- Lower shell of a pool-cleaning robot: takes in 1 L/s from the floor, holds 45 N of wet debris, drains when lifted. Chlorinated water; 20,000 a year.
- Datum: robot centre, z 0 at the floor.
- Cover: six-sided rim, 400 × 415, z 89. Filter flange 2.5 thick, seat z 84.5.
- Four latches hook under z 81.5, 187 out, on faces slanted 28.7°: centred at (±96, ±160), each with two hooks 64 apart.
- Side wheels 72 × 35 at (±187, 0, 36); 6 mm axles, clipped at x ±148.
- Rear wheel 40 × 18 at (0, −173, 25); pin 4 × 35.
- Steering drum 68 across at (0, 173), top z 50.5; 9 mm pivot, ±25°, five lock positions at radius 25, −60° to −10° from x; 4.2 mm stop peg at radius 25, −145°.
- Eight rollers 23 × 6 at (±82, ±146), (±157, ±93), z 24; pins 3 × 16.
- Ballast at (±66, −88), (±66, 62): screws 70 apart, z 32.
- Brushes at (0, −58) and (±68, 52), these turned ∓14°: screws 104 apart, under z 20.
- Rubber flaps close inlet and drains: screws at (±25, 21), z 48, and at (±96, ±25), under z 20. Drain meshes 42 × 60 × 0.3 at (±121.5, 0).

The tray is one large open dish with many seats, needed 20,000 times, so I mould it in ABS with a 3 mm wall. Everything for the wheels opens downward and the debris room opens upward, so the mould pulls straight. Only the two axle bores need slides.

The inlet is a mouth of about 140 × 25 mm. Its lip hangs 10 mm above the floor, and its chimney rises to z 48, so the first debris settles below the flap's seat. Twenty small windows in the floor drain the water, with a shallow bed over them for a mesh.

Each side axle is held twice, by the wheel well's wall and by a rib 16.5 mm further in, because the wheel overhangs. The small pins snap up into slots: a 4 mm pin passes a throat of 3.56 mm, a 3 mm pin one of 2.7 mm. That needs no screws. Beads under the rim keep the latch hooks from sliding out.

CAD program (CadQuery, mm):

```python
"""Tray."""

from math import cos, hypot, radians, sin, tan
import cadquery as cq

WALL = 3  # of the tray
RIM = [(200, 0), (198, 45), (193.5, 81), (186.5, 101), (176, 115), (156, 132), (133, 147), (98, 167), (63, 185), (35, 197), (12, 205.5), (0, 207.5)]
RIM_R = 196  # mean distance of the six faces from the centre
FACET = 28.7  # angle of the four slanted faces
SEAM_Z = 89
LEDGE_Z = 84.5  # seat of the filter
REBATE = 1.6  # the tray's rim, outside the cover's tongue
SOLE = [(168, 0), (167.5, 40), (166, 74), (162, 91), (153, 102), (136, 115), (116, 128), (85, 147), (55, 162), (31, 172), (11, 180), (0, 184)]
SOLE_Z, TRAY_BAND_Z = 20, 81
MOUTH = 70, 12.5  # half sizes of the suction mouth
MOUTH_Z = 10, 48  # its lip and the top of its chimney
STRIP_PITCH = 50  # between the two screws of a flap strip
INLET_SCREW_Y = 21
SPIGOT, FLAP_GRIP, BRUSH_GRIP = 5.2, 1.25, 2.1  # spigots through flaps and brushes take the screws' load and leave a sixth of squeeze
DRAIN_X, SCREEN_X, SCREEN = 96, 121.5, (21, 30)  # screws of the drain flaps; middle and half sizes of the mesh over each drain
DRAIN_WINDOW, DRAIN_WINDOWS = (8.5, 4.5), [(SCREEN_X + s * 9.5, 11.4 * k) for s in (-1, 1) for k in range(-2, 3)]  # they empty it in about 10 s
BRUSHES = [(0, -58, 0), (-68, 52, 14), (68, 52, -14)]  # x, y, angle
BRUSH_PITCH = 104
WEIGHTS = [(sx * 66, y) for sx in (-1, 1) for y in (-88, 62)]  # under water it balances on the side wheels
WEIGHT_PITCH, WEIGHT_Z = 70, 32
WHEEL_R = 36
WELL_X = 167.5  # wall behind the side wheel
AXLE_D, AXLE_RIB_X = 6, 148
END_R, END_W, END_Y, END_Z = 20, 18, 173, 25
END_PIN = (4, 35)
ROLLER_R, ROLLER_W, ROLLER_Z = 11.5, 5.5, 24
ROLLER_PIN = 3, 16
ROLLER_BARB, END_BARB = 0.15, 0.22  # on each side of the slots that the pins snap into
ROLLERS = [(2, 167.5), (93, 156.5)]  # along a slanted face, and out from the centre
INSERT_R, INSERT_Z = 34, 50.5
PIVOT_D, PIVOT_Z = 9, 62
STEER, STEER_STEP = 25, 12.5
LOCK_R, LOCK_ANGLE, LOCK_D, STOP_D = 25, -35, 3.5, 4.2
LATCH_T = 7.3
LATCH_W = 78
CATCH_N, CATCH_Z = 191.5, 81.5  # the tray's ledge that the hooks pass under
BEAD, BEAD_N, HOOK_W, HOOK_RAMP = 0.9, 186.7, 14, 40
BIG = dict(pilot=2.8, boss=7)
SMALL = dict(pilot=2.3, boss=6)
MESH_T = 0.3
SIGNS = [(1, 1), (-1, 1), (-1, -1), (1, -1)]


def turned(angle):
    return cq.Location((0, 0, 0), (0, 0, 1), angle)


SIDES = [turned(0), turned(180)]


def on_facets(along, out=0):
    """That place on each of the four slanted faces, with y pointing outward."""
    return [turned(turn - side * FACET) * cq.Location((side * along, out, 0)) for turn in (0, 180) for side in (1, -1)]


def polar(r, angle):
    return r * cos(radians(angle)), r * sin(radians(angle))


def rect(half_x, half_y, x=0, y=0):
    return x - half_x, x + half_x, y - half_y, y + half_y


def group(shapes):
    return cq.Workplane("XY").newObject(shapes)


def prism(span, z0, z1, draft=1, r=0, grow=0):
    """A rectangle x0, x1, y0, y1, moved outward by grow at z0, narrowing toward z1 by the draft angle."""
    x0, x1, y0, y1 = span

    def section(z, grow):
        wire = cq.Workplane("XY", origin=((x0 + x1) / 2, (y0 + y1) / 2, z)).rect(x1 - x0 + 2 * grow, y1 - y0 + 2 * grow).val()
        return wire.fillet2D(r + grow, wire.Vertices()) if r else wire

    return cq.Solid.makeLoft([section(z0, grow), section(z1, grow - tan(radians(draft)) * abs(z1 - z0))], True)


def post(at, d, root, tip, draft=0.6):
    """A boss or core pin along z, d across at its tip."""
    height = abs(tip - root)
    base, way = cq.Vector(*at, root), cq.Vector(0, 0, tip - root)
    if not draft:
        return cq.Solid.makeCylinder(d / 2, height, base, way)
    return cq.Solid.makeCone(d / 2 + tan(radians(draft)) * height, d / 2, height, base, way)


def pilot(at, screw, mouth, depth):
    """The cored hole for a thread-forming screw."""
    return post(at, screw["pilot"] - 0.01 * min(abs(depth), 10), mouth, mouth + depth)


def rod(d, x0, x1, y=0, z=0):
    """A cylinder along x."""
    return cq.Solid.makeCylinder(d / 2, x1 - x0, cq.Vector(x0, y, z), cq.Vector(1, 0, 0))


def across(points, x0, x1):
    """An outline in y and z, carried from x0 to x1."""
    return cq.Workplane("YZ", origin=(x0, 0, 0)).polyline(points).close().extrude(x1 - x0).val()


def arch(r, x0, x1, y, z, lean=1.5):
    """A wheel's pocket: round over the axle at y, z, open below, with draft on all sides."""
    shoulder, rise_z = polar(r, lean)
    top, low = z + rise_z, z - r - 20
    foot = shoulder + (top - low) * tan(radians(lean))

    def section(x):
        rise = tan(radians(0.7)) * (1 if x > (x0 + x1) / 2 else -1)

        def at(v, w):
            return cq.Vector(x - rise * (w - z), y + v, w)

        a, b, c, d = at(foot, low), at(shoulder, top), at(-shoulder, top), at(-foot, low)
        return cq.Wire.assembleEdges([
            cq.Edge.makeLine(a, b),
            cq.Edge.makeThreePointArc(b, at(0, z + r), c),
            cq.Edge.makeLine(c, d),
            cq.Edge.makeLine(d, a),
        ])

    return cq.Solid.makeLoft([section(x0), section(x1)], True)


def pin_slot(pin, z, barb=END_BARB):
    """A slot along x, open below, into which an axle pin snaps."""
    half, throat = pin[0] / 2, pin[0] / 2 - barb
    side = [(half + 0.3, SOLE_Z - 1), (half + 0.1, SOLE_Z), (throat, z - 0.5 * pin[0]), (throat, z - 0.27 * pin[0]), (half + 0.01, z - 0.1 * pin[0]),
            (half - 0.03, z + pin[0] / 2)]
    slot = across(side + [(-y, w) for y, w in side[::-1]], -pin[1], pin[1])
    return slot.intersect(prism(rect(pin[1] / 2 + 0.4, pin[0]), SOLE_Z - 2, z + pin[0]))


PLAN_STEPS = [sum(hypot(b[0] - a[0], b[1] - a[1]) for a, b in zip(RIM[:i], RIM[1:i + 1])) for i in range(len(RIM))]


def plan(quarter, z, inset=0, nose=0):
    """The six-sided plan at that height, drawn in by inset; nose is the angle of its point at each end."""
    scale = 1 - inset / RIM_R
    way_x, way_y = polar(1, 180 - nose)
    return cq.Wire.assembleEdges([
        cq.Edge.makeSpline(
            [cq.Vector(sx * x * scale, sy * y * scale, z) for x, y in quarter],
            tangents=[cq.Vector(0, sy, 0), cq.Vector(sx * way_x, sy * way_y, 0)],
            parameters=PLAN_STEPS,
        )
        for sx, sy in SIGNS
    ])


def band(z0, inset0, z1, inset1):
    return cq.Solid.makeLoft([plan(RIM, z0, inset0), plan(RIM, z1, inset1)], True)


LATCHES = on_facets(LATCH_T)
ROLLER_PLACES = [place for along, out in ROLLERS for place in on_facets(along, out)]


def tray_hull(inset=0):
    """The tray's sloping wall and floor, below the rim."""
    return cq.Solid.makeLoft([plan(SOLE, SOLE_Z + inset, inset * 0.8, 20), plan(RIM, TRAY_BAND_Z + inset / 2, 0.3 + inset * 1.3)], True)


def tray_pockets(grow=0):
    """Wheel wells and latch scoops; with grow, the hoods over them."""
    well = arch(WHEEL_R + 4 + grow, WELL_X - grow, 230, 0, WHEEL_R)
    rear = arch(END_R + 2.5 + grow, -END_W / 2 - 2 - grow, END_W / 2 + 2 + grow, -END_Y, END_Z)
    front = post((0, END_Y), 2 * (INSERT_R + 0.4 + grow), 10, INSERT_Z + 0.1 + grow)
    roller = arch(ROLLER_R + 1.2 + grow * 0.7, -ROLLER_W / 2 - 0.7 - grow * 0.7, ROLLER_W / 2 + 0.7 + grow * 0.7, 0, ROLLER_Z)
    scoop = prism((-LATCH_W / 2 - 1, LATCH_W / 2 + 1, 182, 215), CATCH_Z + grow, 30, -2, 2, grow)
    return group([
        *[well.moved(side) for side in SIDES],
        rear,
        front,
        *[roller.moved(place) for place in ROLLER_PLACES],
        *[scoop.moved(place) for place in LATCHES],
    ])


def latch_flats(grow=0):
    """The rim is set back behind each paddle."""
    flat = prism((-LATCH_W / 2 - 1, LATCH_W / 2 + 1, CATCH_N, 215), SEAM_Z + 1, 70, -1, 0, grow)
    return group([flat.moved(place) for place in LATCHES])


INLET_SCREWS = [(s * STRIP_PITCH / 2, INLET_SCREW_Y) for s in (-1, 1)]
DRAIN_SCREWS = [(sx * DRAIN_X, sy * STRIP_PITCH / 2) for sx, sy in SIGNS]
BRUSH_SCREWS = [(x + dx, y + dy) for x, y, angle in BRUSHES for dx, dy in (polar(-BRUSH_PITCH / 2, angle), polar(BRUSH_PITCH / 2, angle))]
WEIGHT_SCREWS = [(x + s * WEIGHT_PITCH / 2, y) for x, y in WEIGHTS for s in (-1, 1)]
LOCK_HOLES = [(x, END_Y + y) for x, y in (polar(LOCK_R, LOCK_ANGLE + k * STEER_STEP) for k in range(-2, 3))]
FLOOR_Z = SOLE_Z + WALL
ROOF_Z = INSERT_Z + 0.1 + WALL


def steering_slot():
    """The insert's peg runs in it, and its ends stop the steering. Like the lock holes, it opens only into the insert's shut hollow."""
    middle, half = 180 - LOCK_ANGLE, STOP_D / 2 + 0.2
    first, last = middle - STEER + 0.3, middle + STEER - 0.3
    inner, outer = LOCK_R - half, LOCK_R + half
    return (
        cq.Workplane("XY", origin=(0, END_Y, INSERT_Z))
        .moveTo(*polar(outer, first))
        .threePointArc(polar(outer, middle), polar(outer, last))
        .tangentArcPoint(polar(inner, last), relative=False)
        .threePointArc(polar(inner, middle), polar(inner, first))
        .tangentArcPoint(polar(outer, first), relative=False)
        .close()
        .extrude(ROOF_Z + 1 - INSERT_Z)
    )


def make_tray():
    roller_pad = prism(rect(ROLLER_PIN[1] / 2 + 2.2, 3.6), ROLLER_Z + 3.5, SOLE_Z, -1, 1)
    room = (
        cq.Workplane(obj=tray_hull(WALL))
        .union(band(TRAY_BAND_Z + WALL / 2, 0.3 + WALL * 1.3, LEDGE_Z, 0.2 + WALL * 1.3))
        .union(band(LEDGE_Z, REBATE + 0.05, SEAM_Z + 0.5, REBATE - 0.05))
        .cut(tray_pockets(WALL))
        .cut(latch_flats(REBATE))
        .cut(group([roller_pad.moved(place) for place in ROLLER_PLACES]))
        .cut(prism(rect(END_PIN[1] / 2 + 2.5, 4.4, 0, -END_Y), END_Z + 4.5, SOLE_Z, -1, 1))
    )
    tray = (
        cq.Workplane(obj=tray_hull())
        .union(band(TRAY_BAND_Z, 0.3, SEAM_Z, 0))
        .cut(tray_pockets())
        .cut(latch_flats())
        .cut(room)
    )

    # Bead that the latch hooks snap behind
    run = (BEAD + 0.5) / tan(radians(HOOK_RAMP))
    bead = [(BEAD_N - 0.2 - run, CATCH_Z + 0.5), (BEAD_N - 0.2, CATCH_Z - BEAD), (BEAD_N + 0.3, CATCH_Z - BEAD), (BEAD_N + 0.3 + run, CATCH_Z + 0.5)]
    tray = tray.union(group([across(bead, x - 3, x + 3).moved(place) for place in LATCHES for x in ((HOOK_W - LATCH_W) / 2, (LATCH_W - HOOK_W) / 2)]))

    # Suction mouth: a lip below and a chimney inside
    tray = (
        tray
        .union(group([prism(rect(*MOUTH), FLOOR_Z - 1, MOUTH_Z[1], 1, 5, 2.6), prism(rect(*MOUTH), SOLE_Z + 1, MOUTH_Z[0], 3, 5, 3.2)]))
        .cut(prism(rect(*MOUTH), MOUTH_Z[1] + 1, MOUTH_Z[0] - 1, -1.2, 5, -0.3))
    )

    # Inner bearing of each side axle
    rib = prism((AXLE_RIB_X, AXLE_RIB_X + 3, -11, 11), FLOOR_Z - 1, WHEEL_R + 9, 0.6)
    webs = [prism((AXLE_RIB_X + 1, WELL_X - 1, y - 1, y + 1), FLOOR_Z - 1, WHEEL_R + 6, 0.6) for y in (-9, 9)]
    axle = rod(AXLE_D + 0.1, AXLE_RIB_X - 1, WELL_X + 2, 0, WHEEL_R)
    tray = (
        tray
        .union(group([rib.moved(side) for side in SIDES]))
        .union(group([web.moved(side) for side in SIDES for web in webs]))
        .cut(group([axle.moved(side) for side in SIDES]))
    )

    # Steering pivot and the holes of the locking pin
    roller_slot = pin_slot(ROLLER_PIN, ROLLER_Z, ROLLER_BARB)
    end_slot = pin_slot(END_PIN, END_Z).moved(cq.Location((0, -END_Y, 0)))
    tray = (
        tray
        .union(post((0, END_Y), PIVOT_D + 5.5, ROOF_Z - 1, PIVOT_Z))
        .cut(post((0, END_Y), PIVOT_D + 0.25, INSERT_Z, PIVOT_Z + 1))
        .cut(group([post(at, LOCK_D + 0.3, INSERT_Z, ROOF_Z + 1, 0) for at in LOCK_HOLES]))
        .cut(steering_slot())
        .cut(group([roller_slot.moved(place) for place in ROLLER_PLACES] + [end_slot]))
    )

    # Screw bosses, and the drains with a bed for each screen
    spigots = [(INLET_SCREWS, MOUTH_Z[1], 1, FLAP_GRIP), (DRAIN_SCREWS, SOLE_Z, -1, FLAP_GRIP), (BRUSH_SCREWS, SOLE_Z, -1, BRUSH_GRIP)]
    windows = [prism(rect(*DRAIN_WINDOW, *at), SOLE_Z - 1, FLOOR_Z + 1, 2) for at in DRAIN_WINDOWS]
    screen = prism(rect(*SCREEN, SCREEN_X), FLOOR_Z - MESH_T, FLOOR_Z + 1, -5, 2, 0.2)
    return (
        tray
        .union(group([post(at, SMALL["boss"], FLOOR_Z - 1, MOUTH_Z[1]) for at in INLET_SCREWS]))
        .union(group([post(at, SMALL["boss"], FLOOR_Z - 1, SOLE_Z + 11) for at in DRAIN_SCREWS + BRUSH_SCREWS]))
        .union(group([post(at, SPIGOT, z, z + way * high) for places, z, way, high in spigots for at in places]))
        .union(group([prism(rect(0.9, 3, x, y - 4.5), FLOOR_Z - 1, MOUTH_Z[1] - 2, 0.5, 0, 0.2) for x, y in INLET_SCREWS]))
        .union(group([post(at, BIG["boss"], FLOOR_Z - 1, WEIGHT_Z) for at in WEIGHT_SCREWS]))
        .cut(group([pilot(at, SMALL, z + way * high, -way * (9 + high)) for places, z, way, high in spigots for at in places]))
        .cut(group([post(at, 2.4, SOLE_Z, MOUTH_Z[1] - 11.5) for at in INLET_SCREWS]))
        .cut(group([pilot(at, BIG, WEIGHT_Z, -9.5) for at in WEIGHT_SCREWS]))
        .cut(group([window.moved(side) for side in SIDES for window in windows]))
        .cut(group([screen.moved(side) for side in SIDES]))
    )


result = make_tray()
```
